Inside a closed linear module, a ball screw moves a carriage. Design the piece that joins nut, rail block and load; 120 a year.

Heights from the module's base, widths from its middle, in mm.
- Rail block: top at 21, 27 wide, M3 threads 3.5 deep on a 20 square.
- Screw: 12 across, axis at 35. Nut body 22 across and 22 long, flange outside, M3 screws at ±12 across and ±8 up.
- Housing: 34 wide inside. Its lips lie from 53 to 56 and leave a slot 23 wide.
- A sealing strip, 30 wide, lies on the lips and must pass over the piece, under the load.
- Load plate: seats at 64, M4 screws on a 40 square, and must return to its place when refitted.
- A plastic cap at each end covers the strip, and a limit flag sits on one side.

Running thrust is 1,070 N.

The strip decides the section. A 32 mm body runs inside, a 21 mm neck passes the slot with 1 mm each side, and two wings spread to 50 mm above the lips. Between the wings a 32 mm channel lets the strip cross beneath the load plate. Gaps to the lips are 0.5 mm.

It is milled from square 6061 bar. The rail block's seat, with a 1.5 mm shoulder beside it, is the datum for the top and for the nut's bore, so screw and rail stay parallel.

Length is 78 mm. The nut sits in a bore 22.05 mm across and 23 mm deep; the rail block's screws stand behind that, beside a 14 mm bore for the screw. They are reached from the channel and have 22 mm under their heads, so an M3 x 25 enters the block 3 mm.

The load plate's seat is 50 mm long and 3 mm above the caps' seats. Two dowel holes return the plate to its place. Thrust shears the neck below 1 MPa.

The part in FreeCAD (millimetres):

```python
"""Slider."""

import FreeCAD as App
import Part
from FreeCAD import Vector

UP = Vector(0, 0, 1)
LEFT = Vector(-1, 0, 0)
FRONT = Vector(0, -1, 0)
SIDES = (-1, 1)
PITCH = {3: 0.5, 4: 0.7, 5: 0.8, 6: 1, 12: 1.75}
TAP_DRILL = {3: 2.5, 4: 3.3, 5: 4.2, 6: 5, 12: 10.2}
CLEARANCE = {3: 3.4, 4: 4.5, 5: 5.5, 6: 6.6}
COUNTERBORE = {3: 6.5, 4: 8, 5: 10, 6: 11}
LEAD_IN = 0.5  # chamfer at the mouth of a seat
DOWEL_D, DOWEL_L = 4, 12  # ISO 2338 m6, pressed into H7 holes of one piece; half in each and captive between their shoulders
DOWEL_DEPTH = DOWEL_L / 2 + 0.5
MODULE_H = 56
MODULE_LIP = 3
RAIL_SEAT = 8
AXIS_Z = 35
CARRIAGE_W = 50
CARRIAGE_TOP = 64
CARRIAGE_SEAT = 50
CARRIAGE_HOLE = 20
CAP_SCREW_X = 35
CAP_SEAT = 61
CARRIAGE_DOWELS = [(4.5, s * CARRIAGE_HOLE) for s in SIDES]
SLIDER_L, SLIDER_W, SLIDER_NECK, SLIDER_GAP, SLIDER_WEB, SLIDER_BORE = 78, 32, 21, 0.5, 3, 14
SLIDER_SCREW_SEAT, SLIDER_SHOULDER = 43, 1.5
STRIP_W = 30
STRIP_CHANNEL = STRIP_W + 2
NUT_D = 22
NUT_L = 22
NUT_PLAY = 0.05
NUT_SCREWS = [(sy * 12, sz * 8) for sy in SIDES for sz in SIDES]
FLAG_X = -7
FLAG_SCREW = 4
FLAG_Z = (MODULE_H + SLIDER_GAP + CARRIAGE_TOP) / 2
MINI_H = 13  # height from the rail's underside to the carriage's top
MINI_W = 27  # carriage width
MINI_BX = 20  # carriage holes' pitch along the rail
MINI_BY = 20  # carriage holes' pitch across
SLIDER_BASE = RAIL_SEAT + MINI_H
CARRIAGE_SCREWS = [(sx * CARRIAGE_HOLE, sy * CARRIAGE_HOLE) for sx in SIDES for sy in SIDES]


def block(xs, ys, zs):
    """A box between two values on each axis."""
    return Part.makeBox(abs(xs[1] - xs[0]), abs(ys[1] - ys[0]), abs(zs[1] - zs[0]), Vector(min(xs), min(ys), min(zs)))


def span(size, middle=0):
    return middle - size / 2, middle + size / 2


def drilled(part, d, way, points, depth):
    """Holes from a face that looks along way."""
    for p in points:
        part = part.cut(Part.makeCylinder(d / 2, depth, Vector(*p), way * -1))
    return part


def coned(part, d, way, points, depth):
    """A 90 degree cone, d across at the face."""
    for p in points:
        part = part.cut(Part.makeCone(d / 2, d / 2 - depth, depth, Vector(*p), way * -1))
    return part


def seat(part, d, way, points, depth):
    """A bore with its lead-in."""
    part = drilled(part, d, way, points, depth)
    return coned(part, d + 2 * LEAD_IN, way, points, LEAD_IN)


def dowelled(part, way, points, depth=DOWEL_DEPTH, pilot=DOWEL_L / 2 + 2):
    """Reamed for a dowel, which the narrower pilot hole keeps from wandering."""
    part = seat(part, DOWEL_D, way, points, depth)
    return drilled(part, DOWEL_D - 0.2, way, points, pilot)


def tapped(part, size, way, points, depth, blind=True):
    part = drilled(part, size, way, points, depth)
    if blind:
        part = drilled(part, TAP_DRILL[size], way, points, depth + 3 * PITCH[size])
    return part


def counterbored(part, size, way, points, depth, sunk):
    part = drilled(part, CLEARANCE[size], way, points, depth)
    return drilled(part, COUNTERBORE[size], way, points, sunk)


def along_x(section, xs):
    """A section in y and z, drawn out between two values of x."""
    points = [Vector(xs[0], y, z) for y, z in section]
    face = Part.Face(Part.makePolygon(points + points[:1]))
    return face.extrude(Vector(xs[1] - xs[0], 0, 0))


def slider_section():
    """Body, neck through the slot, and two wings over the lips; the strip runs in the channel between their edges."""
    under, over = MODULE_H - MODULE_LIP - SLIDER_GAP, MODULE_H + SLIDER_GAP
    half = [(SLIDER_W / 2, SLIDER_BASE), (SLIDER_W / 2, under), (SLIDER_NECK / 2, under), (SLIDER_NECK / 2, over), (CARRIAGE_W / 2, over),
            (CARRIAGE_W / 2, CARRIAGE_TOP), (STRIP_CHANNEL / 2, CARRIAGE_TOP), (STRIP_CHANNEL / 2, over + SLIDER_WEB)]
    return half + [(-y, z) for y, z in half[::-1]]


SLIDER_SCREWS = [(sx * MINI_BX / 2, sy * MINI_BY / 2) for sx in SIDES for sy in SIDES]

end, channel = -SLIDER_L / 2, MODULE_H + SLIDER_GAP + SLIDER_WEB
slider = along_x(slider_section(), span(SLIDER_L))
shoulder = block(span(SLIDER_L), (-SLIDER_W / 2, -MINI_W / 2), (SLIDER_BASE - SLIDER_SHOULDER, SLIDER_BASE))  # the rail block lies against this shoulder
slider = slider.fuse(shoulder).removeSplitter()
for s in SIDES:
    slider = slider.cut(block((s * CARRIAGE_SEAT / 2, s * SLIDER_L), span(CARRIAGE_W), (CAP_SEAT, CARRIAGE_TOP)))
slider = drilled(slider, SLIDER_BORE, LEFT, [(end, 0, AXIS_Z)], SLIDER_L)
slider = seat(slider, NUT_D + NUT_PLAY, LEFT, [(end, 0, AXIS_Z)], NUT_L + 1)
slider = tapped(slider, 3, LEFT, [(end, y, AXIS_Z + z) for y, z in NUT_SCREWS], 9)
slider = counterbored(slider, 3, UP, [(x, y, channel) for x, y in SLIDER_SCREWS], channel - SLIDER_BASE, channel - SLIDER_SCREW_SEAT)
slider = tapped(slider, 4, UP, [(x, y, CARRIAGE_TOP) for x, y in CARRIAGE_SCREWS], CARRIAGE_TOP - MODULE_H - SLIDER_GAP, blind=False)
slider = tapped(slider, 3, UP, [(sx * CAP_SCREW_X, sy * CARRIAGE_HOLE, CAP_SEAT) for sx in SIDES for sy in SIDES], CAP_SEAT - MODULE_H - SLIDER_GAP, blind=False)
slider = tapped(slider, 3, FRONT, [(FLAG_X + s * FLAG_SCREW, -CARRIAGE_W / 2, FLAG_Z) for s in SIDES], 6)
slider = dowelled(slider, UP, [(x, y, CARRIAGE_TOP) for x, y in CARRIAGE_DOWELS])

result = slider.removeSplitter()
Part.show(result)
```
